This is the earthed outer jacket of a 25 kV elbow plug, whose probe axis X crosses the cable axis Z at the datum. Insulation, injected later through a 6 mm opening at the top, fills it: 25 mm radius at x = -24.5, widening to 32 at x = 115, where the insulation emerges; and a leg of 21.5 mm radius at its end, z = -96. A second shield with a 48.1 mm bore laps the leg's last 14 mm.

A steel pulling eye, 5 mm thick, is moulded in. Its 2.5 mm feet, 46 by 45 mm overall, start at x = -29, and its 14 by 17 mm hook opening spans x = -53 to -39. The hook pulls with 2,200 N along -X. The jacket must conduct, with under 5,000 ohms end to end, at -40 to +65 °C and under water. We need 150,000 a year, on cores that draw straight.

The jacket has to conduct, stay elastic at -40 °C and bond to the insulation, so it is carbon-filled EPDM, injection moulded. A leg core plugs into the head core and draws first; both have at least 0.45° of draft on their long walls. The rounded edges where leg and head meet and at the filling port are undercuts, of up to 3 mm and 2 mm. The rubber stretches over them as the cores draw, by at most 3 mm in 21, or 14%. For this the head core must carry the port's rounding, 2 mm in 27, and a plain pin, drawn upward before that core, must form the port. A pin with the rounding on it would stretch the port by 2 mm in 2.9, or 69%, and could tear it.

The wall is 2.5 mm at the leg's end and over 4 mm at the sleeve, which keeps the resistance low. The head's end wall is 6.5 mm, so each steel foot has 2 mm of rubber in front and behind. Inner edges are rounded, 3 mm where leg and head meet, because the field gathers on sharp earthed corners.

The eye's cover is 8 mm thick, 1.5 mm over each face of the steel. It stands back 0.7 mm from the hook opening's far end and sides, so the hook pulls on steel and not on rubber. The leg is 48 mm outside with a small lead for the lap. The button on top holds the filling port. There is also a bead at the sleeve's root, and a blank boss at the rear.

The part in build123d (millimetres):

```python
"""Body shield."""

from functools import cache
from math import radians, tan
from build123d import *

HEIGHT, SLEEVE_D = 229.4, 72.6
ENTRY_Z = -190  # the cable mouth, below the probe
HEAD_BACK, HEAD_BACK_R, HEAD_FRONT_R = -31, 27.5, 35
SLEEVE_X, SLEEVE_R, BEAD_R, BEAD_W = 59, SLEEVE_D / 2, 37, 5
SEAM_X, CUFF_R, MOUTH_X = 115, SLEEVE_R - 0.5, 134  # the shield ends at the seam; the cuff beyond it insulates
LEG_R, CROTCH_R = 24, 4
PAD_X, PAD_W, PAD_BLEND = -39, 22, 5
EYE_X, EYE_ROOT, EYE_TIP, EYE_T = -60, 35, 22, 8
HOOK_X, HOOK_R, HOOK_CORNER, LEDGE = -44.5, 8.5, 2, 0.7  # a ledge of primed steel takes the hook
BUTTON_Z, BUTTON_R, BUTTON_T, STEM_R, PLINTH_R, PLINTH_T = ENTRY_Z + HEIGHT, 10.5, 4, 7.5, 11.5, 0.8
BOSS_X, BOSS_APEX, BOSS_END, BOSS_SPAN, BOSS_R, BOSS_TOP_R = -31.5, -32, -71, 48, 13, 6
WALL, END_WALL, LEG_END, CORE_DRAFT = 2.5, 6.5, -96, 0.5
LEG_IN_R, SLEEVE_IN_R = LEG_R - WALL, 32
PORT_R = 3  # the insulation is injected through the button
LAP_LEAD = 1
INSERT_R = 19.5
STEEL_T, COVER, FOOT_X = 2.5, 1.2, -29
FOOT_SPAN, FOOT_REACH, FOOT_R = 45, 23, 16
RIVET_D, RIVET_Y, RIVET_PITCH, RIVETS = 5, 14, 11, 3  # holes through which the rubber rivets each foot
BEND_R = 1.5 * STEEL_T
BEND_X, BEND_Y = FOOT_X - BEND_R, STEEL_T + BEND_R  # centre of the foot's bend


def outline(*corners):
    """A polygon; a third number rounds that corner."""
    with BuildSketch() as shape:
        Polygon(*[c[:2] for c in corners], align=None)
        for u, v, radius in (c for c in corners if len(c) == 3):
            fillet(shape.vertices().sort_by_distance((u, v, 0))[0], radius)
    return shape.sketch


def turned(axis, *corners):
    """A half section of (x, z) corners, spun about X or Z."""
    with BuildPart() as spun:
        with BuildSketch(Plane.XZ):
            add(outline(*corners))
        revolve(axis=axis)
    return spun.part


def hook_opening(radius):
    with BuildSketch() as opening:
        with Locations((HOOK_X, 0)):
            Circle(radius)
            Rectangle(radius, 2 * radius, align=(Align.MIN, Align.CENTER))
        split(bisect_by=Plane.YZ.offset(PAD_X), keep=Keep.BOTTOM)
        fillet(opening.vertices().group_by(Axis.X)[-1], HOOK_CORNER)
    return opening.sketch


def head_cone(proud=0):
    """The head's taper, carried back to the pad."""
    pad_r = HEAD_BACK_R - (HEAD_FRONT_R - HEAD_BACK_R) * (HEAD_BACK - PAD_X) / (SLEEVE_X - HEAD_BACK)
    return [(PAD_X, 0), (PAD_X, pad_r + proud), (SLEEVE_X, HEAD_FRONT_R + proud)]


@cache
def body_outside():
    stem_top = BUTTON_Z - BUTTON_T
    with BuildPart() as body:
        # Head, bead and sleeve
        *back, front = head_cone()
        add(turned(Axis.X, *back, (*front, 1.5), (SLEEVE_X + BEAD_W / 2, BEAD_R, 2), (SLEEVE_X + BEAD_W, SLEEVE_R, 2), (SEAM_X, SLEEVE_R), (SEAM_X, 0)))
        # Pad, left between two hollow cheeks
        with BuildSketch():
            add(outline((EYE_X, PAD_W / 2), (HEAD_BACK, PAD_W / 2, PAD_BLEND), (HEAD_BACK, SLEEVE_R), (EYE_X, SLEEVE_R)))
            mirror(about=Plane.XZ)
        extrude(amount=SLEEVE_R, both=True, mode=Mode.SUBTRACT)
        rim = body.faces().filter_by(GeomType.CONE).sort_by(Axis.X)[0].edges()
        fillet([e for e in rim + body.faces().sort_by(Axis.X)[0].edges() if e.center().X < HEAD_BACK + 1], 1.5)
        # Cable leg
        add(turned(Axis.Z, (0, 0), (0, LEG_END), (LEG_R - LAP_LEAD / 2, LEG_END), (LEG_R, LEG_END + LAP_LEAD), (LEG_R, 0)))
        fillet(body.edges(Select.NEW), CROTCH_R)
        # Rear boss, the blank seat of a test point
        with BuildSketch(Plane.YZ):
            add(outline((0, BOSS_APEX, BOSS_TOP_R), (-BOSS_SPAN / 2, BOSS_END, BOSS_R), (BOSS_SPAN / 2, BOSS_END, BOSS_R)))
        extrude(amount=BOSS_X)
        fillet(body.edges(Select.NEW), 1.5)
        chamfer(body.faces().filter_by(Plane.YZ).sort_by_distance((BOSS_X, 0, BOSS_END))[0].edges(), 1.5)
        # Button on its plinth
        add(turned(Axis.X, *head_cone(PLINTH_T), (SLEEVE_X, 0)) & Solid.make_cylinder(PLINTH_R, BUTTON_Z))
        add(turned(Axis.Z, (0, 0), (STEM_R, 0), (STEM_R, stem_top - 0.5, 1), (BUTTON_R, stem_top + 0.5, 1.5), (BUTTON_R, BUTTON_Z, 2.2), (0, BUTTON_Z)))
        fillet(body.edges(Select.NEW), 2)
        # Cover of the pulling eye
        with BuildPart() as eye:
            with BuildSketch(Plane.XZ):
                add(outline((HEAD_BACK, -EYE_ROOT / 2), (HEAD_BACK, EYE_ROOT / 2), (EYE_X, EYE_TIP / 2, 2), (EYE_X, -EYE_TIP / 2, 2)))
                add(hook_opening(HOOK_R + LEDGE), mode=Mode.SUBTRACT)
            extrude(amount=EYE_T / 2, both=True)
            fillet(eye.edges().filter_by(Plane.XZ), 1)
    return body.part


def leg_room(proud=0):
    mouth = LEG_IN_R + proud
    return turned(Axis.Z, (0, 0), (0, LEG_END), (mouth, LEG_END), (mouth + LEG_END * tan(radians(CORE_DRAFT)), 0))


def port():
    return turned(Axis.Z, (0, INSERT_R), (PORT_R - 0.2, INSERT_R), (PORT_R, BUTTON_Z), (0, BUTTON_Z))


@cache
def body_room():
    """The inside of the body shield, with every edge rounded against the field, and the cuff beyond it."""
    back, draft = HEAD_BACK + END_WALL, tan(radians(CORE_DRAFT))
    with BuildPart() as room:
        add(turned(Axis.X, (back, 0), (back, HEAD_BACK_R - WALL, 8), (SLEEVE_X - BEAD_W, SLEEVE_IN_R - (SEAM_X - SLEEVE_X) * draft, 50), (SEAM_X, SLEEVE_IN_R, 3),
                   (SEAM_X, CUFF_R), (MOUTH_X, CUFF_R, 2), (MOUTH_X, 0)))
        add(leg_room())
        fillet(room.edges(Select.NEW), 3)
        add(port())
        fillet(room.edges(Select.NEW), 2)
    return room.part


def eye_plate():
    """The flat part of the steel eye, up to the bend."""
    tip, shoulder = EYE_X + COVER, PAD_X + COVER
    waist = (EYE_TIP + (EYE_ROOT - EYE_TIP) * (shoulder - EYE_X) / (HEAD_BACK - EYE_X)) / 2 - COVER
    half = [(tip, EYE_TIP / 2 - COVER, 1.5), (shoulder, waist, 1.5), (shoulder, FOOT_SPAN / 2), (BEND_X, FOOT_SPAN / 2)]
    return [(x, -z, *r) for x, z, *r in half] + half[::-1]


@cache
def make_pulling_eye():  # one half
    with BuildPart() as eye:
        with BuildSketch(Plane.XZ):
            add(outline(*eye_plate()))
            add(hook_opening(HOOK_R), mode=Mode.SUBTRACT)
        extrude(amount=-STEEL_T)
        # Bend
        with BuildSketch():
            with Locations((BEND_X, BEND_Y)):
                Circle(BEND_R + STEEL_T)
                Circle(BEND_R, mode=Mode.SUBTRACT)
                Rectangle(BEND_Y, BEND_Y, align=(Align.MIN, Align.MAX), mode=Mode.INTERSECT)
        extrude(amount=FOOT_SPAN / 2, both=True)
        # Foot
        with BuildSketch(Plane.YZ.offset(FOOT_X)):
            add(outline((BEND_Y, -FOOT_SPAN / 2), (FOOT_REACH, -FOOT_SPAN / 2, FOOT_R), (FOOT_REACH, FOOT_SPAN / 2, FOOT_R), (BEND_Y, FOOT_SPAN / 2)))
            with Locations((RIVET_Y, 0)), GridLocations(0, RIVET_PITCH, 1, RIVETS):
                Circle(RIVET_D / 2, mode=Mode.SUBTRACT)
        extrude(amount=STEEL_T)
    return eye.part


def steel_eye():
    """Both halves, as welded."""
    return make_pulling_eye() + Rot(X=180) * make_pulling_eye()


with BuildPart() as shield:
    add(body_outside())
    add([body_room(), steel_eye()], mode=Mode.SUBTRACT)

result = shield.part
```
